We split a prosthetic finger's end member along its middle plane; design the half on the little finger's side. Measure from the middle joint's axis and from that plane.

A metal crank plate, 1.5 mm thick, lies with its inner face 3.1 mm from the plane. Its tail reaches 17.5 mm ahead, from 3.3 mm below the axis to 0.9 mm above, and must pass all bending on. A 2 mm pin, 5.3 mm ahead and 4.8 mm below, carries a 2 mm link on the middle plane. A spring, 8.1 mm across, is coiled round the axis within 3 mm of the plane; its long leg runs back to the next member on this half's side, 2.6 mm from the plane, and turns with that member; its short leg presses up on the other half, 4.05 mm above the axis, on a line that falls 8 degrees toward the tip. The next member's cheek, rounded at 4 mm radius, turns outside 4.8 mm from the plane, as the joint bends from 8 to 94 degrees.

The tip bends down 20 degrees from 29.5 mm on and ends near 49 mm, with a rubber pad under its last 16 mm. Loads: 32 N upward at 41 mm, 44 N sideways at 15 mm. 400 a year.

Plate, link, spring and pad all have to be laid in before the finger closes, so this half is mostly pockets. At 400 a year an injection mould for them would not pay; I laser-sinter it in PA12 and lacquer it.

The crank plate slides in from behind into a pocket with 0.15 mm for epoxy round its edges and over its outer face; its inner face lies against the nylon. The bond spreads the bending over the whole tail, and the pin passes the nylon in a larger hole, so no loaded pin bears in plastic. A boss beside the crank pin keeps the link in the middle.

Ahead of the plates the finger is cored out to save weight. The 32 N load makes 0.7 N m there, under 5 MPa over both halves. The rear is cut away round the neighbour's cheek, with 0.5 mm more radius. A small slot keys the pad. Three 1.2 mm tapping screws close the finger, with their heads sunk in this half.

The model, in CadQuery:

```python
"""Long distal shell."""

import math
import cadquery as cq

SHORT = 33
PHALANX = 29.5
FINGER_RANGE = 90
MIDDLE_REST = 8
HUB_W = 9.2
EAR_R = 4
ANCHOR = (4.8, 5.2)
CRANK = (5.3, -4.8)
PIN_D = 2
LINK_EYE = 2.3
HUB_R, HUB_SLOT, CRANK_R, CRANK_SLOT, TIP_DROP, TIP_BEND = 5.8, 6.2, 3.2, 2.6, 1, 20
CRANK_HUB_R = 5.2
CRANK_TAIL = (17.5, -3.3, 0.9)
GLUE_GAP = 0.15
TIP = [(-5, -5.6, 5.6, -4.6, 4.6, 2.6, 0), (4, -6, 6, -5.5, 4.5, 2.6, 0), (12, -5.7, 5.7, -5.3, 4, 2.6, 0), (20.3, -5.2, 5.2, -4.4, 3.4, 2.6, 0)]
PAD_CUT = [(3.5, -9), (5.5, -1.8), (23, -1.8), (23, -9)]
TIP_SCREWS, HUB_SCREW, SHELL_SCREW = [(2.5, 2), (16.5, 0.4)], (9.3, 3), 1.2
SPRING_WIRE = 0.7
SPRING_R = 3.7
SPRING_RISE = 8


def section(x, y0, y1, z0, z1, n, mid):
    """The outline across x: y0 to y1 wide at height mid, z0 to z1 high. n: 2 is an ellipse, 6 nearly square."""
    y, half, edges = (y0 + y1) / 2, (y1 - y0) / 2, []
    turns = [k * math.pi / 400 for k in range(401)]
    rise = [abs(math.sin(t)) ** (2 / n) if 0 < k < 400 else 0 for k, t in enumerate(turns)]
    for high in (z1 - mid, z0 - mid):
        fine = [cq.Vector(x, y + half * math.copysign(abs(math.cos(t)) ** (2 / n), math.cos(t)), mid + high * r) for t, r in zip(turns, rise)]
        run = [0]
        for a, b in zip(fine, fine[1:]):
            run.append(run[-1] + (b - a).Length)
        points = [fine[0]]
        for k in range(1, 12):
            s = run[-1] * k / 12
            i = sum(r <= s for r in run) - 1
            points.append(fine[i] + (fine[i + 1] - fine[i]) * ((s - run[i]) / (run[i + 1] - run[i])))
        points.append(fine[-1])
        ways = [cq.Vector(0, 0, way * high).normalized() * (run[-1] / 12) for way in (1, -1)]
        edges.append(cq.Edge.makeSpline(points, tangents=ways, parameters=list(range(13)), scale=False))
    return cq.Wire.assembleEdges(edges)


def rounded(row, depth, how):
    """Rows that close an end over depth: a "dome", or a barrel about "y"."""
    x, y0, y1, z0, z1, n, mid = row
    y, out = (y0 + y1) / 2, []
    for f in (0.12, 0.2, 0.3, 0.4, 0.5, 0.6, 0.7, 0.8, 0.87, 0.93, 0.97, 0.99, 1):
        fy = f if how == "dome" else 1
        out.append((x + depth * (1 - math.sqrt(1 - f * f)), y + (y0 - y) * fy, y + (y1 - y) * fy, mid + (z0 - mid) * f, mid + (z1 - mid) * f, n, mid))
    return out


def even(rows, count=24):
    """Rows at even steps, on curves that pass through the given ones and never overshoot them."""
    steps = [math.hypot(b[0] - a[0], max(abs(v - u) for u, v in zip(a[1:5], b[1:5]))) for a, b in zip(rows, rows[1:])]
    rates = [[(v - u) / h for u, v in zip(a, b)] for a, b, h in zip(rows, rows[1:], steps)]
    slopes = [rates[0], *([2 * p * q / (p + q) if p * q > 0 else 0 for p, q in zip(a, b)] for a, b in zip(rates, rates[1:])), rates[-1]]
    out = []
    for i in range(count):
        s, k = i * sum(steps) / (count - 1), 0
        while k < len(steps) - 1 and s > steps[k]:
            s, k = s - steps[k], k + 1
        t, h = s / steps[k], steps[k]
        out.append([(1 + 2 * t) * (1 - t) ** 2 * a + t * (1 - t) ** 2 * h * p + t * t * (3 - 2 * t) * b + t * t * (t - 1) * h * q for a, b, p, q in zip(rows[k], rows[k + 1], slopes[k], slopes[k + 1])])
    return out


def body(rows, start, end):
    """A smooth solid along x through rows. start, end: (depth, "dome" or "y") closes that end."""
    for way, (depth, how) in ((1, start), (-1, end)):
        first, *rest = rows[::way]
        rows = (rounded(first, way * depth, how) + rest)[::way]
    return cq.Solid.makeLoft([section(*r) for r in even(rows)])


def block(x0, x1, y0, y1, z0, z1):
    return cq.Workplane().box(x1 - x0, y1 - y0, z1 - z0, centered=False).translate((x0, y0, z0))


def side(y):
    """A workplane for side outlines (x, z) that are drawn out from y towards -y."""
    return cq.Workplane("XZ", origin=(0, y, 0))


def swung(point, angle):
    """A point (x, z) after a flexion about the origin."""
    c, s = math.cos(math.radians(angle)), math.sin(math.radians(angle))
    return point[0] * c + point[1] * s, point[1] * c - point[0] * s


def heading(a, b):
    return math.degrees(math.atan2(a[1] - b[1], b[0] - a[0]))


def link_length(length):
    crank = swung(CRANK, MIDDLE_REST)
    return math.dist(ANCHOR, (length + crank[0], crank[1]))


def middle_angle(length, flexion):
    """The middle joint's angle that the crossed four-bar gives."""
    anchor, radius = swung(ANCHOR, -flexion), math.hypot(*CRANK)
    span = math.dist(anchor, (length, 0))
    corner = math.degrees(math.acos((span ** 2 + radius ** 2 - link_length(length) ** 2) / (2 * span * radius)))
    return heading((length, 0), anchor) % 360 - corner - heading((0, 0), CRANK)


def pad_key(play):
    return block(8 - play, 14 + play, -1 - play, 1 + play, -2.5, -0.6 + play)


inner = HUB_SLOT / 2
tip = cq.Location((PHALANX, 0, -TIP_DROP), (0, 1, 0), TIP_BEND)
rows = [(-HUB_R, -6.5, 6.5, -HUB_R, HUB_R, 2.8, 0), (PHALANX / 3, -6.6, 6.6, -5.6, 6, 2.7, 0), (PHALANX * 2 / 3, -6.5, 6.5, -6, 5.8, 2.6, 0), (PHALANX + 5.5, -6.4, 6.4, -5.6, 5.6, 2.5, 0)]
folded = middle_angle(SHORT, FINGER_RANGE) + 2

# room for the proximal member's cheeks, up to the closed fist
ear = EAR_R + 0.5
relief = (
    side(-HUB_W / 2)
    .moveTo(3, 9)
    .lineTo(3, math.sqrt(ear ** 2 - 3 ** 2))
    .threePointArc(swung((ear, 0), -30), swung((0, -ear), -folded))
    .lineTo(*swung((-6, -ear), -folded))
    .lineTo(*swung((-20, -17), -folded))
    .lineTo(-9, -20)
    .lineTo(-9, 9)
    .close()
    .extrude(9 - HUB_W / 2)
)

# a crank plate slides in from behind
hub = CRANK_HUB_R + GLUE_GAP
end, low, high = CRANK_TAIL[0] + GLUE_GAP, CRANK_TAIL[1] - GLUE_GAP, CRANK_TAIL[2] + GLUE_GAP
front = CRANK[0] + CRANK_R + GLUE_GAP
neck = math.sqrt(hub ** 2 - high ** 2)
middle = -(inner + HUB_W / 2 + GLUE_GAP) / 2
pocket = (
    side(-inner)
    .moveTo(3, 9)
    .lineTo(3, math.sqrt(hub ** 2 - 3 ** 2))
    .threePointArc(swung((hub, 0), -30), (neck, high))
    .lineTo(end, high)
    .lineTo(end, low)
    .lineTo(front, low)
    .lineTo(front, -12)
    .lineTo(-9, -12)
    .lineTo(-9, 9)
    .close()
    .extrude(HUB_W / 2 + GLUE_GAP - inner)
    .edges("|Y and >X")
    .fillet(1 + GLUE_GAP)
    .edges(cq.selectors.NearestToPointSelector((neck, middle, high)) + cq.selectors.NearestToPointSelector((front, middle, low)))
    .fillet(1.5 - GLUE_GAP)
)

pad = (
    side(9)
    .polyline(PAD_CUT)
    .close()
    .extrude(18)
    .edges(cq.selectors.NearestToPointSelector((PAD_CUT[1][0], 0, PAD_CUT[1][1])))
    .fillet(4)
)

ceiling = SPRING_R + SPRING_WIRE / 2  # the spring's short leg bears here, in the other half
spring = (
    side(inner)
    .polyline([(-9, 9), (-2, 9), (-2, ceiling + 0.6), (0, ceiling + 0.4), (3, ceiling + 0.4), (3, ceiling), (6.3, ceiling), (6.3, -4), (-9, -4)])
    .close()
    .extrude(2 * inner)
    .rotate((0, 0, 0), (0, 1, 0), SPRING_RISE)
)

# keeps the link in the middle of the crank pin
boss_end = (CRANK[0] + 5, CRANK[1] + 2.4)
boss = (
    side(-CRANK_SLOT / 2)
    .center((CRANK[0] + boss_end[0]) / 2, (CRANK[1] + boss_end[1]) / 2)
    .slot2D(math.dist(CRANK, boss_end) + 2 * LINK_EYE, 2 * LINK_EYE, -heading(CRANK, boss_end))
    .extrude(inner - CRANK_SLOT / 2)
)

# cored out ahead of the plates
core = block(CRANK_TAIL[0] + 1.5, PHALANX - 1, -3.6, 3.6, -3.6, 3.4).edges("|Y").fillet(1)

screws = [HUB_SCREW]
for x, z in TIP_SCREWS:
    spot = (tip * cq.Location((x, 0, z))).toTuple()[0]
    screws.append((spot[0], spot[2]))

result = (
    cq.Workplane(obj=body(rows, start=(HUB_R, "y"), end=(6, "dome")))
    .union(body(TIP, start=(4, "dome"), end=(5, "dome")).moved(tip))
    .cut(block(-20, 70, 0, 20, -30, 30))
    .cut(relief)
    .cut(pad.val().moved(tip))
    .cut(pad_key(0.1).val().moved(tip))
    .cut(spring)
    .cut(block(-9, CRANK[0] + 3.6, -inner, inner, -12, -1))
    .union(boss)
    .cut(pocket)
    .cut(side(0).center(*CRANK).circle((PIN_D + 0.3) / 2).extrude(HUB_W / 2))
    .cut(core)
    .cut(side(-2).pushPoints(screws).circle(2.5 / 2).extrude(7))
    .cut(side(0).pushPoints(screws).circle((SHELL_SCREW + 0.2) / 2).extrude(3))
)
```
